We need the outer side of a small robot's wheel bay. It carries the outboard ends of three axles and keeps knocks off the chains. Two a year, one for each side.

Datum: the floor under the middle axle, x forward, z up.
- Axles at x -165.1, 0 and 165.1, z 38. Each ends in a bearing 12 x 4 mm with a 13.6 x 0.8 flange, which goes in from the inboard face. Up to 160 N radial on each.
- An inner wall stands 49 mm inboard with matching bearings. Six spacers with M4 threads join it to this part, at (-68, 67), (-34, 67), (46, 67), (83, 67), (-77, 30) and (85, 30).
- Wheels are 76 mm in diameter.

Room: x within ±205, z from 8 to 82; a slide passes above. Used indoors on foam mats, with bumps from other robots. Weight counts.

The three bearings must line up with those in the inner wall, and the part must be light. I mill it from 6 mm birch plywood, 402 x 70 mm.

The seats are reamed to 11.9 for a press fit on the 12 mm bearings, with a 0.3 chamfer to start them. A bearing sits about 3 mm deep behind its flange, so 160 N presses on the wood with under 5 MPa.

Six spacer holes cannot all fit closely. Two do, at 4.1 mm: (83, 67) and (-77, 30), 164 mm apart. They locate the plate, and the other four are 4.5 mm. The lower edge is 10 mm above the floor to clear the mat, and all corners are rounded, so they don't catch another robot. Five spare 4.5 mm holes are also drilled.

CAD program (CadQuery, mm):

```python
"""Outer plate, drawn flat: y here is the brief's z, height above the floor, and the thickness runs along z."""

import cadquery as cq

ply = 6
m4_clear = 4.5
m4_close = 4.1
lead_in = 0.3
bearing_seat = 11.9
half_length, sill = 201, 10
pod_spacers = [(-68, 67), (-34, 67), (46, 67), (83, 67), (-77, 30), (85, 30)]
locating_spacers = pod_spacers[3:5]
spare_holes = [(-104, 68), (10, 69), (-105, 23), (-41, 23), (117, 22)]
wheel_d = 76
axle_z = wheel_d / 2
chain_pitch = 6.35
axle_pitch = 26 * chain_pitch


def outline(corners):
    """A polygon; a third number rounds that corner."""
    body = cq.Workplane("XY").polyline([c[:2] for c in corners]).close().extrude(ply)
    for x, y, r in (c for c in corners if len(c) == 3):
        body = body.edges(cq.selectors.NearestToPointSelector((x, y, ply / 2))).fillet(r)
    return body


def spacer_holes(part):
    """Two of the six fit their screws closely, and bring the outer plate's bearings in line with the wall's."""
    top = part.faces(">Z").workplane(origin=(0, 0, 0))
    part = top.pushPoints([at for at in pod_spacers if at not in locating_spacers]).hole(m4_clear)
    top = part.faces(">Z").workplane(origin=(0, 0, 0))
    return top.pushPoints(locating_spacers).hole(m4_close)


def seat_mouths(part):
    """The edges of the bearing seats."""
    return part.edges("%CIRCLE").filter(lambda edge: abs(2 * edge.radius() - bearing_seat) < 0.01)


plate = outline([(-half_length, sill, 12), (half_length, sill, 10), (half_length, 75, 36), (150, 75, 40), (124, 68, 50), (68, 80, 100), (-half_length, 80, 38)])
plate = (
    plate.faces(">Z").workplane(origin=(0, 0, 0))
    .pushPoints([(k * axle_pitch, axle_z) for k in (-1, 0, 1)])
    .hole(bearing_seat)
)
plate = spacer_holes(plate)
plate = plate.faces(">Z").workplane(origin=(0, 0, 0)).pushPoints(spare_holes).hole(m4_clear)
plate = seat_mouths(plate).chamfer(lead_in)

result = plate
```
